A drone's camera tray hangs from two 10 mm laminate rails at four points, and this part makes each point. The tray must not come off, even if a screw loses its grip.

Measure from the rail's axis. The tray's upper face is 11.5 mm below it. The tray is 1.5 mm thick and has three 2.7 mm holes in a row across the rail, at −8, 0 and +8 mm. The rail has a 2.7 mm hole in its underside at the same place; its wall is 1 mm. The crew reaches screws only from under the tray.

Camera and gimbal weigh 1.5 kg. With jolts, allow 25 N in any direction at one point. The fittings also end the slide's rearward travel by running against a rubber grommet. Annual need: 1,200.

All screws must come from below, yet they have three jobs: carry the tray, grip the rail and secure it. I give each job one of the tray's three holes. The body is milled from 6061-T6, 6 mm thick and 21 mm wide, with a flat foot on the tray.

The rail's bore is 10.05 mm. A 1.5 mm slit opens it on one side, 3.5 mm from the rail's axis toward the foot. The screw at +8 passes freely through the foot's half and threads into the metal beyond the slit, so tightening it closes the bore on the rail. The screw at −8 simply holds the tray, in a thread 5.5 mm deep.

The middle thread runs right through into the bore. A 10 mm screw there ends 3 mm from the rail's axis, 2 mm inside the rail's outer surface. It stands in the rail's hole and holds the clamp even if the grip slackens. The bore's edges have 0.3 mm chamfers to lead the rail in.

The part in CadQuery (millimetres):

```python
"""Tray clamp. The rail's axis is z; the foot faces +y, which is down in use. The tray screw on its +x side closes the slit; the middle one stands in a hole of the rail."""

import cadquery as cq

M25, M25_DRILL, M25_CLEAR = 2.5, 2.05, 2.7
LEAD_IN = 0.3
SLIT_W = 1.5
HANGER_W = 21
HANGER_DROP = 11.5
HANGER_PITCH = 16
HANGER_TAP, HANGER_DRILL = 5.5, 6.5
TRAY_CLAMP_T, TRAY_CLAMP_BORE = 6, 10.05
TRAY_CLAMP_SLIT_Y, TRAY_CLAMP_TAP, TRAY_CLAMP_DRILL = 3.5, 13.3, 14.5  # from the rail's axis; from the foot


def foot_pin(x, diameter, depth):
    """A cylinder that reaches from the foot into the clamp."""
    return cq.Workplane("XZ", origin=(x, HANGER_DROP, 0)).circle(diameter / 2).extrude(depth)


def tapped_hole(x, thread, drill, depth, drilled):
    """The tool for a blind tapped hole in the foot."""
    return foot_pin(x, thread, depth).union(foot_pin(x, drill, drilled))


def hanger_outline():
    return (
        cq.Workplane("XY")
        .moveTo(-HANGER_W / 2, 0)
        .threePointArc((0, -HANGER_W / 2), (HANGER_W / 2, 0))
        .lineTo(HANGER_W / 2, HANGER_DROP)
        .lineTo(-HANGER_W / 2, HANGER_DROP)
        .close()
    )


clamp = hanger_outline().extrude(TRAY_CLAMP_T / 2, both=True)
clamp = clamp.cut(cq.Workplane("XY").circle(TRAY_CLAMP_BORE / 2).extrude(TRAY_CLAMP_T, both=True))
clamp = clamp.faces("<Z or >Z").edges(cq.selectors.RadiusNthSelector(0)).chamfer(LEAD_IN)

slit = cq.Workplane("XY").box(HANGER_W, SLIT_W, TRAY_CLAMP_T, centered=(False, True, True))
clamp = clamp.cut(slit.translate((0, TRAY_CLAMP_SLIT_Y, 0)))

clamp = (
    clamp
    .cut(tapped_hole(-HANGER_PITCH / 2, M25, M25_DRILL, HANGER_TAP, HANGER_DRILL))
    .cut(foot_pin(0, M25, HANGER_DROP))
    .cut(tapped_hole(HANGER_PITCH / 2, M25, M25_DRILL, TRAY_CLAMP_TAP, TRAY_CLAMP_DRILL))
    .cut(foot_pin(HANGER_PITCH / 2, M25_CLEAR, HANGER_DROP - TRAY_CLAMP_SLIT_Y))
)

result = clamp
```
